We need the front cover of the robot's torso, the part people face. It must come off for service, and it takes no load beyond a hand or a shoulder leaning on it.

Heights are from the floor with the lift down, other sizes from the point midway between the wheels. The torso's side plates have outer faces 78 mm to either side, with M3 threads 690 high, 22 mm ahead and 2 behind. The side covers carry on the torso's skin, which is 112 mm to either side and 78 ahead at 500 high, and 123 and 95 at 690. The collar starts about 824 high.

Inside, the fixed column cover reaches up to 655 high. It is 196 mm wide, and its front is 51 mm ahead. The torso slides along it, so keep clear. At the upper corners the round shoulder covers come through. We build 40 robots a year.

The skin curves both ways and needs bosses that reach far inward. At 40 a year a mould for that wouldn't pay, so the panel is sintered from PA12, then filled and painted.

It is a shell of 2.5 mm, about 310 mm tall and 250 wide, wrapped round to the flanks. It stands 2 mm proud of the neighbouring skin, so a small mismatch at the joint doesn't show as a step in one surface. Where the shoulders come through, its edge keeps 0.8 mm away.

Two bosses on each side run in to the side plates at 78 mm. The M3 heads sink into 6.2 mm bores and bear on 2.5 mm of nylon close to the plate, so tightening them doesn't pull the skin inward. The bottom is open, and the wall there stays over 10 mm outside the column cover.

Those four screws alone would hold the cover too weakly. They sit 690 high, each pair only 24 mm apart, so a hand that leans with 100 N on the lower edge, 190 mm below, would put about 400 N on each boss. That would bend a boss 10 mm thick to about 180 MPa, and sintered PA12 breaks near 48. So two more M3 screws go in from the front, 780 high, and all bosses are 14 mm thick. The upper pair keeps the cover from tilting, and the same hand bends the side bosses to about 12 MPa. The upper screws need new threads in the side plates' front edges (46 mm ahead, 74 to either side), M3 and 7 mm deep, which are asked of the plates' designer.

A bare lower edge would also be a finger trap. The lift raises the torso by 350 mm, and on the way down this edge passes the column cover's rim, at the sides with little more than 10 mm between them, where a finger needs 25. The wall can't move out, because it has to follow the side covers. So a pressure-sensitive rubber strip is pushed on to the whole edge and glued, and hangs 10 mm below it. Its inner lip is at most 3 mm thick, which leaves about 7 mm to the column cover, and its lead has a plug, so that the cover still comes off.

The strip switches within 3 mm and gives way for 5 more. In those 5 mm the lift has to stop, which at its 50 mm/s means within 0.1 s. The lift's designer is asked for that stop, and without it the lift must not run with people near. The torso's side and back covers pass the same rim about as closely, so their designers are asked for the same strip.

The model, in CadQuery:

```python
"""Chest panel."""

import math
import cadquery as cq

CLEAR = {2.5: 2.9, 3: 3.4, 4: 4.5, 5: 5.5, 6: 6.6, 8: 9}  # clearance holes, ISO 273
SHOULDER, SHOULDER_OUT, SHOULDER_DOWN = (153, -52, 745), 18, 31
BOSS_BORE = 6.2
BOSS_FLOOR = 2.5
MAST_W = 140
SIDE_T = 8
PANEL_SCREW_Z = 690
CHEST_SCREWS = (-22, 2)
CHEST_TOP_SCREW_Z = 780  # two screws from the front keep the panel from tilting
SIDE_FRONT = -46  # y of the side plates' front edges
PANEL_BOSS_D = 14
TORSO_WALL, PANEL_PROUD = 2.5, 2
TORSO_ROWS = [(500, -112, 112, -78, 166, (3.6, 3.3)), (580, -116, 116, -88, 173, (3.6, 3.1)), (690, -123, 123, -95, 190, (3.2, 3)), (770, -124, 124, -86, 185, (3, 3.3)), (815, -120, 120, -71, 160, (3, 3.4)), (856, -106, 106, -54, 130, (2.8, 2.8))]
CHEST_LINE = [(-120, 815, 0), (-30, 815, 0), (-30, 734, 14), (42, 700, 24), (32, 480, 0), (-120, 480, 0)]  # y, z, corner
CHEST_TOP_W, CHEST_FRONT = 196, [(0, 812, 24), (4, 740, 20), (45, 712, 0), (45, 470, 0)]  # flare, z, corner
SHOULDER_ROWS = [(-186, -50, -8, -66, -28, 2), (-150, -56, 28, -68, 8, 2.1), (-105, -52, 44, -62, 34, 2.1), (-55, -45, 44.5, -49, 43, 2), (-0.5, -41.5, 41.5, -41.5, 41.5, 2)]  # along the arm's first axis, y outward


def rounds(spots, d, start, end, plane):
    """Cylinders of diameter d from start to end along the normal of a plane."""
    return cq.Workplane(plane).workplane(offset=start).pushPoints(spots).circle(d / 2).extrude(end - start)


def prism(points, reach, plane):
    """A polygon extruded to both sides of a plane; a point's third number rounds its corner."""
    solid = cq.Workplane(plane).workplane(offset=-reach).polyline([p[:2] for p in points]).close().extrude(2 * reach)
    for u, v, radius in points:
        if radius:
            corner = cq.Plane.named(plane).toWorldCoords((u, v, 0))
            solid = solid.edges(cq.selectors.NearestToPointSelector(corner.toTuple())).fillet(radius)
    return solid


def section(x, y0, y1, z0, z1, above, below):
    """A closed outline across x. Fullness 2 is an ellipse, 6 nearly square."""
    y, half, mid, edges = (y0 + y1) / 2, (y1 - y0) / 2, (z0 + z1) / 2, []
    for high, power in ((z1 - mid, above), (z0 - mid, below)):
        turns = [k * math.pi / 200 for k in range(201)]
        fine = [(y + half * math.copysign(abs(math.cos(t)) ** (2 / power), math.cos(t)), mid + high * (math.sin(t) ** (2 / power) if 0 < k < 200 else 0)) for k, t in enumerate(turns)]
        run = [0]
        for a, b in zip(fine, fine[1:]):
            run.append(run[-1] + math.dist(a, b))
        points = [fine[0]]
        for k in range(1, 12):
            s = run[-1] * k / 12
            i = sum(r <= s for r in run) - 1
            points.append([a + (b - a) * (s - run[i]) / (run[i + 1] - run[i]) for a, b in zip(fine[i], fine[i + 1])])
        points.append(fine[-1])
        ways = [cq.Vector(0, 0, math.copysign(run[-1] / 12, way * high)) for way in (1, -1)]
        edges.append(cq.Edge.makeSpline([cq.Vector(x, *p) for p in points], ways, parameters=list(range(13)), scale=False))
    return cq.Wire.assembleEdges(edges)


def even(rows, count):
    """Rows at even steps, on curves that pass through the given ones and never overshoot them."""
    steps = [math.hypot(b[0] - a[0], max(abs(v - u) for u, v in zip(a[1:5], b[1:5]))) for a, b in zip(rows, rows[1:])]
    rates = [[(v - u) / h for u, v in zip(a, b)] for a, b, h in zip(rows, rows[1:], steps)]
    slopes = [rates[0], *([2 * p * q / (p + q) if p * q > 0 else 0 for p, q in zip(a, b)] for a, b in zip(rates, rates[1:])), rates[-1]]
    out = []
    for i in range(count):
        s, k = i * sum(steps) / (count - 1), 0
        while k < len(steps) - 1 and s > steps[k]:
            s, k = s - steps[k], k + 1
        t, h = s / steps[k], steps[k]
        out.append([(1 + 2 * t) * (1 - t) ** 2 * a + t * (1 - t) ** 2 * h * p + t * t * (3 - 2 * t) * b + t * t * (t - 1) * h * q for a, b, p, q in zip(rows[k], rows[k + 1], slopes[k], slopes[k + 1])])
    return out


def body(rows, wall, ends, at, sections):
    """The room inside a smooth solid along x through rows, its two ends moved along x by ends. A negative wall swells it."""
    rows = even([(*r[:5], *(r[5] if isinstance(r[5], tuple) else (r[5], r[5]))) for r in rows], sections)
    pairs = [(rows[max(k - 1, 0)], rows[min(k + 1, len(rows) - 1)]) for k in range(len(rows))]
    rows = [[r[0], *(r[i] + wall * math.hypot(1, (b[i] - a[i]) / (b[0] - a[0])) * (1 if i % 2 else -1) for i in range(1, 5)), *r[5:]] for r, (a, b) in zip(rows, pairs)]
    rows[0][0] += ends[0]
    rows[-1][0] += ends[1]
    return cq.Solid.makeLoft([section(*r).moved(at) for r in rows])


UPRIGHT = cq.Location(cq.Plane(origin=(0, 0, 0), xDir=(0, 0, 1), normal=(0, 1, 0)))  # lays rows up along z, with their widths on x and y
SIDE_X = MAST_W / 2 + SIDE_T

# Where the arm turns on its shoulder, with x along the arm's first axis.
SHOULDER_PLACE = (
    cq.Location(SHOULDER)
    * cq.Location((0, 0, 0), (0, 0, 1), SHOULDER_OUT - 90)
    * cq.Location((0, 0, 0), (0, 1, 0), SHOULDER_DOWN)
)


def chest_field():
    """The chest panel's field: its outline from the side, with round top corners from the front."""
    front = [(x * (CHEST_TOP_W / 2 + flare), z, r) for x in (1, -1) for flare, z, r in CHEST_FRONT[::x]]
    return prism(CHEST_LINE, 160, "YZ").intersect(prism(front, 130, "XZ"))


def panel(field, mounts):
    """A light panel of the torso, with bosses that reach in to the side plates. A mount is the spots, seat and plane of its screws."""
    room = cq.Workplane(obj=body(TORSO_ROWS, TORSO_WALL - PANEL_PROUD, (-1, 0), UPRIGHT, 16))
    for spots, seat, plane in mounts:
        room = room.cut(rounds(spots, PANEL_BOSS_D, seat, 2 * seat, plane))
    shell = cq.Workplane(obj=body(TORSO_ROWS, -PANEL_PROUD, (0, 0), UPRIGHT, 16)).cut(room).intersect(field)
    for spots, seat, plane in mounts:
        shell = shell.cut(rounds(spots, CLEAR[3], seat, 2 * seat, plane))
        shell = shell.cut(rounds(spots, BOSS_BORE, seat + math.copysign(BOSS_FLOOR, seat), 2 * seat, plane))
    return shell


def make_chest_panel():
    """Its lower edge is left plain for the pressure-sensitive strip that is pushed on to it."""
    flanks = [(y, PANEL_SCREW_Z) for y in CHEST_SCREWS]
    front = [(CHEST_TOP_SCREW_Z, side * (SIDE_X - SIDE_T / 2)) for side in (-1, 1)]
    chest = panel(chest_field(), [(flanks, -SIDE_X, "YZ"), (flanks, SIDE_X, "YZ"), (front, SIDE_FRONT, "ZX")])
    shoulder = body(SHOULDER_ROWS, -0.8, (0, 1), SHOULDER_PLACE, 14)
    chest = chest.cut(cq.Workplane(obj=shoulder)).cut(cq.Workplane(obj=shoulder.mirror("YZ")))
    # The piece itself, without the offcuts that trimming leaves.
    return cq.Workplane(obj=max(chest.solids().vals(), key=lambda s: s.Volume()))


result = make_chest_panel()
```
